Design the piece that carries and protects both front rotors of a 70 g flying toy car. The rotors stand upright 38.5 mm to each side of the centre line. Each has a motor 7 mm in diameter and 20 mm long, with a 1 mm shaft at the top and two 0.65 mm leads below, and a 44.4 mm propeller whose hub starts 1.25 mm above the motor's end face. The piece passes through an opening in the nose 23.9 mm long. There it stands on the chassis floor and on two 4.6 mm seats 8.95 mm above it, 6.2 mm off centre, each with a 1.8 mm screw hole; 3 mm bosses on the body meet it from above at 9.9 mm. The ground is 16.1 mm below the floor's top, and a front wing ends 25.5 mm ahead of the rotors, but beside the nose it reaches back to 12.5 mm ahead of their line. Each rotor gives 0.26 N and 1.3 mN m, and crashes load the rims. Yearly quantity: 100,000.

Each rotor's thrust acts 32 mm outside the nearer screw, a moment of about 8 mN m. Two separate arms would put that into the screws. One moulding with a deep hollow bridge lets the two moments meet in the plastic, and the screws only clamp its 0.95 mm roof between seat and boss.

PP survives rim knocks at low mass. Each ring is 0.85 mm thick, 8.1 mm high and 50 mm across its flared lip, and surrounds the blade tips with about 1.2 mm to spare. Two thin spokes and one thick arm carry the motor cup.

The cup grips the 7 mm can in a 6.9 mm bore near its closed top, and two barbs catch 0.2 mm under the end cap. Slides form the slots above the barbs and draw back first, so the barbs can spring off the core. The leads run in a channel under the arm, past a hook, and leave through an arch in the bridge.

The model, in build123d:

```python
"""Front guard. Both front guards in one moulding: their thrusts meet in the deep bridge, and no screw carries a moment.

The origin lies midway between the rotors, 8.5 mm above the floor's top; FRONT_Z, RIM_Z and BLOCK_TOP count from 2 mm above the ground.
"""

import functools
import math
from build123d import *

FRONT_X = 38.5
FRONT_Z = 22.6
WALL = 0.8
CLEAR_D = 1.8
TOWER_D = 4.6
RIM_Z = 13.3                                       # lower edge of the shell and underside of the floor
RING_R, LIP_R, RING_LOW, RING_KNEE, RING_TOP = 23, 25, -4.1, 0.4, 4
FRONT_WALL = 0.85
CUP_TOP, CUP_WAIST, CUP_END, CUP_R = 1.3, -11.5, -21.5, (4.4, 4.6, 4.42)
CUP_ROOF, CUP_SLOT, CUP_SLOTS, MOTOR_SEAT = 0.85, 2.6, 3, 1
CUP_WINDOW = (-3, -0.8)                            # x of the two slots beside the arm, each closed by a bar at the cup's end; side cores form them
CUP_PAD = (2.6, 2.8, 0.4)                          # above each slot: width, height and relief
MOTOR_BARB, BARB_W = 0.2, 1.8                      # square barbs on both bars reach as far under the motor's end cap as the core strips
SPOKE_W, SPOKE_H, SPOKE_ANGLE = 1.2, 1.9, 60
SPOKE_PAD = (2.4, 2.8, 0.5)                        # where a spoke meets the ring: width, height and relief
ARM_W, ARM_H, WIRE_WAY = 3.6, 4.5, 1.8
ARM_WINDOW, HOOK_T = (18.4, 21.6), 0.9             # radii between which the hook for the leads lies
MOTOR_D = 7
MOTOR_L = 20
SHAFT_D = 1
MOTOR_GRIP = 0.1
MOTOR_TOP = CUP_TOP - CUP_ROOF
MOTOR_CAP = MOTOR_TOP - MOTOR_L
BLOCK_L, BLOCK_TOP, BLOCK_BEVEL = 23.6, 24, 0.35   # the bridge that joins both front guards and passes through the nose
BLOCK_X = 15.8                                     # half its width at the foot; its ends widen upward by 0.7 degrees, as they lie under the ring in the mould
BLOCK_REBATE, BLOCK_SCREW_X, BLOCK_WINDOW = 12.2, 6.2, (17.6, 7)
BLOCK_WALL, BLOCK_ARCH = 0.95, (17.2, 4.2)         # the arch in its front and rear walls passes the leads and the air: width and height


def on_line(line, at):
    (a, u), (b, v) = line
    return u + (v - u) * (at - a) / (b - a)


def lean(degrees):
    return math.tan(math.radians(degrees))


def outline(points, blends=None):
    """A closed outline whose corners are blended over the given lengths; 0 leaves a corner sharp."""
    points, edges = [Vector(p) for p in points], []
    blends = blends or [0] * len(points)
    ends = [[p + (q - p).normalized() * min(blend, 0.46 * (q - p).length) for q in (points[k - 1], points[(k + 1) % len(points)])]
            for k, (p, blend) in enumerate(zip(points, blends))]
    for k, (a, b) in enumerate(ends):
        if blends[k]:
            edges.append(Edge.make_bezier(a, points[k], b))
        edges.append(Edge.make_line(b, ends[(k + 1) % len(ends)][0]))
    return Wire(edges)


def across(points, x0=-80, x1=80, blends=None):
    """A side profile (y, z), drawn from x0 to x1."""
    return Solid.extrude(Face(outline([(x0, y, z) for y, z in points], blends)), (x1 - x0, 0, 0))


def block(x, y, z, draft=0.0):
    """A block between the pairs x and y, which narrows by draft from the first z to the second."""
    d = abs(z[1] - z[0]) * lean(draft)
    (x0, x1), (y0, y1) = sorted(x), sorted(y)
    if not draft:
        return Solid.make_box(x1 - x0, y1 - y0, abs(z[1] - z[0]), Plane((x0, y0, min(z))))
    ends = [outline([(x0 + e, y0 + e, h), (x1 - e, y0 + e, h), (x1 - e, y1 - e, h), (x0 + e, y1 - e, h)]) for e, h in ((0, z[0]), (d, z[1]))]
    return Solid.make_loft(ends, ruled=True)


def about(middle, size):
    return middle - size / 2, middle + size / 2


def both(*shapes):
    return [s for shape in shapes for s in (shape, shape.mirror(Plane.YZ))]


def spoke_foot(r):
    """Height of the cone on which the spokes and the arm lie."""
    return on_line([(CUP_R[1], CUP_WAIST), (RING_R, RING_LOW)], r)


def spoke(width, height, end):
    sections = []
    for r, low in ((CUP_R[1] - 0.9, spoke_foot(CUP_R[1] - 0.9)), (RING_R, RING_LOW), (end, RING_LOW)):
        top = width / 2 - height * lean(1)
        sections.append(outline([(r, -width / 2, low), (r, width / 2, low), (r, top, low + height), (r, -top, low + height)], (0, 0, 0.4, 0.4)))
    return Solid.make_loft(sections, ruled=True)


def wire_way(roof):
    """The leads' channel: up the cup, along the underside of the arm, through the ring and on under the roof's points (x, z)."""
    top = lambda r: spoke_foot(r) + ARM_H - WALL
    side = [(-3, CUP_END - 1), (-3, top(3)), (-RING_R, top(RING_R)), *roof, (roof[-1][0], CUP_END - 1)]
    return Solid.make_loft([outline([(x, s * (WIRE_WAY / 2 - z * lean(0.5) - 0.05), z) for x, z in side]) for s in (1, -1)], ruled=True)


def cup_window(side, reach=6):
    """One of the two slots whose foot is a barb's catch face."""
    return block(CUP_WINDOW, (side * 1.6, side * reach), (MOTOR_CAP - 0.05, CUP_WAIST - 0.5))


def arm_window():
    """The steel that forms the top of the leads' hook comes through the arm here."""
    r0, r1 = ARM_WINDOW
    side = [(r0, spoke_foot(r0) + HOOK_T), (r1, spoke_foot(r1) + HOOK_T), (r1 + 0.1, 2), (r0 - 0.1, 2)]
    return Solid.make_loft([outline([(-r, s * (WIRE_WAY / 2 + 0.04 + z * lean(0.6)), z) for r, z in side]) for s in (1, -1)], ruled=True)


def wire_hook():
    r0, r1 = ARM_WINDOW[0] + 0.1, ARM_WINDOW[1] - 0.1
    side = [(r0, spoke_foot(r0)), (r1, spoke_foot(r1)), (r1, spoke_foot(r1) + HOOK_T), (r0, spoke_foot(r0) + HOOK_T)]
    return Solid.extrude(Face(outline([(-r, -ARM_W / 2 + 0.4, z) for r, z in side])), (0, ARM_W / 2 - 0.3, 0))


def ring_section(wall):
    """Inner and outer face of the band: foot, knee, middle of the flare and lip."""
    inner = [(RING_R, RING_LOW), (RING_R + 0.08, RING_KNEE), (RING_R + 0.45, 2.45), (LIP_R - 0.65, RING_TOP)]
    outer = [(RING_R + wall, RING_LOW), (RING_R + wall + 0.11, RING_KNEE), (RING_R + wall + 0.39, 2), (LIP_R, RING_TOP - 0.7)]
    return inner, outer


@functools.cache
def guard(wall):
    """Ring, motor cup, two spokes and the arm."""
    inner, outer = ring_section(wall)
    bore = (MOTOR_D - MOTOR_GRIP) / 2
    mouth, tip = bore + (MOTOR_L - MOTOR_SEAT) * lean(0.55), MOTOR_D / 2 - MOTOR_BARB
    with BuildPart() as barbs:
        with BuildSketch(Plane.XZ):
            Polygon((tip, MOTOR_CAP), (tip, MOTOR_CAP - 0.5), (mouth + 0.2, CUP_END + 0.1), (mouth + 0.2, MOTOR_CAP), align=None)
        revolve(axis=Axis.Z)
        add(block((CUP_WINDOW[1] - BARB_W, CUP_WINDOW[1]), (-6, 6), (CUP_END, 0)), mode=Mode.INTERSECT)
    with BuildPart() as frame:
        add([spoke(SPOKE_W, SPOKE_H, RING_R + 0.4).rotate(Axis.Z, a) for a in (SPOKE_ANGLE, -SPOKE_ANGLE)])
        add(spoke(ARM_W, ARM_H, RING_R + 0.4).rotate(Axis.Z, 180))
        with BuildSketch(Plane.XZ):
            with BuildLine():
                Polyline(inner[1], inner[0], outer[0], outer[1])
                ThreePointArc(*inner[1:])
                ThreePointArc(*outer[1:])
                Polyline(outer[3], (LIP_R, RING_TOP - 0.25), (LIP_R - 0.25, RING_TOP), inner[3])
            make_face()
            with BuildLine():
                Polyline((CUP_R[0], CUP_TOP - 0.6), (CUP_R[1], CUP_WAIST), (CUP_R[2], CUP_END), (mouth + 0.03, CUP_END), (bore, MOTOR_TOP - MOTOR_SEAT), (bore, MOTOR_TOP),
                         (SHAFT_D, MOTOR_TOP), (SHAFT_D, CUP_TOP), (CUP_R[0] - 0.6, CUP_TOP))
                RadiusArc((CUP_R[0] - 0.6, CUP_TOP), (CUP_R[0], CUP_TOP - 0.6), 0.6)
            make_face()
        revolve(axis=Axis.Z)
        add(barbs.part)
        (width, height, relief), foot = CUP_PAD, CUP_WAIST - 0.3
        add([block((CUP_R[0] - 0.3, CUP_R[1] + relief), about(0, width), (foot, foot + height), 1).rotate(Axis.Z, 360 / CUP_SLOTS * k) for k in range(CUP_SLOTS)])
        width, height, relief = SPOKE_PAD
        add([block((RING_R - relief, RING_R + 0.3), about(0, width), (RING_LOW, RING_LOW + height), 1).rotate(Axis.Z, a) for a in (SPOKE_ANGLE, -SPOKE_ANGLE)])
        add([block((2, 6), about(0, CUP_SLOT + 0.3), (CUP_END - 1, CUP_WAIST - 0.5), 0.8), cup_window(1), cup_window(-1)], mode=Mode.SUBTRACT)
    return frame.part


def bridge_room(grow=0.0):
    """The hollow of the front guards' bridge, the rebate that stands on the floor and the arch."""
    low, top, wall = RIM_Z - FRONT_Z, BLOCK_TOP - FRONT_Z, BLOCK_WALL - grow
    with BuildPart() as room:
        add(block(about(0, 2 * (BLOCK_X - wall)), about(0, BLOCK_L - 2 * wall), (low - 1, top - wall), 1))
        add(block(about(0, 2 * BLOCK_REBATE), about(0, BLOCK_L + 2), (low - 1, low + WALL), 1))
        add(block(about(0, BLOCK_ARCH[0]), about(0, BLOCK_L + 1.6), (low, low + WALL + BLOCK_ARCH[1]), 3))
    return room.part


def front_wire_way():
    roof = BLOCK_TOP - FRONT_Z - BLOCK_WALL - 0.15
    return wire_way([(-RING_R - 1.5, roof), (BLOCK_X - FRONT_X - 2.5, roof)])


low, top, lip, out = RIM_Z - FRONT_Z, BLOCK_TOP - FRONT_Z, RING_TOP - 0.35, Pos(FRONT_X, 0, 0)
sections = [outline([(sx * (BLOCK_X + d * 0.7), sy * (BLOCK_L / 2 - d), z) for sx, sy in ((-1, -1), (1, -1), (1, 1), (-1, 1))])
            for z, d in ((low, 0), (lip, (lip - low) * lean(1)))]
duct = Solid.revolve(Face(outline([(r, 0, z) for r, z in ((0, RING_LOW), (RING_R + 0.3, RING_LOW), (RING_R + 0.5, 1.5), (LIP_R - 0.45, RING_TOP), (0, RING_TOP))])), 360, Axis.Z)
with BuildPart() as bridge:
    add(Solid.make_loft(sections, ruled=True))
    with BuildSketch(Plane.XY.offset(top)):      # it stays full height only under the lips
        Rectangle(2 * FRONT_X, 2 * BLOCK_L)
        with Locations((FRONT_X, 0), (-FRONT_X, 0)):
            Circle(LIP_R + 0.1, mode=Mode.SUBTRACT)
    extrude(amount=RING_TOP, mode=Mode.SUBTRACT)
    edge = BLOCK_L / 2 - (top - low) * lean(1) - BLOCK_BEVEL
    add([across([(s * edge, top), (s * (edge + 1), top - 1), (s * (edge + 1), top + 1), (s * edge, top + 1)]) for s in (1, -1)], mode=Mode.SUBTRACT)
    add([bridge_room(), *both(out * duct)], mode=Mode.SUBTRACT)
    with BuildSketch(Plane.XY.offset(top)):      # screw holes and air ways under the nose
        with Locations((BLOCK_SCREW_X, 0), (-BLOCK_SCREW_X, 0)):
            Circle(CLEAR_D / 2)
        with GridLocations(0, BLOCK_WINDOW[1] + TOWER_D + 1, 1, 2):
            RectangleRounded(*BLOCK_WINDOW, 1.8)
    extrude(amount=-BLOCK_WALL - 0.1, mode=Mode.SUBTRACT)
with BuildPart() as piece:
    add(bridge.part)
    add(both(out * guard(FRONT_WALL)))
    add(both(out * front_wire_way(), out * arm_window()), mode=Mode.SUBTRACT)
    add(both(out * wire_hook()))

result = piece.part
```
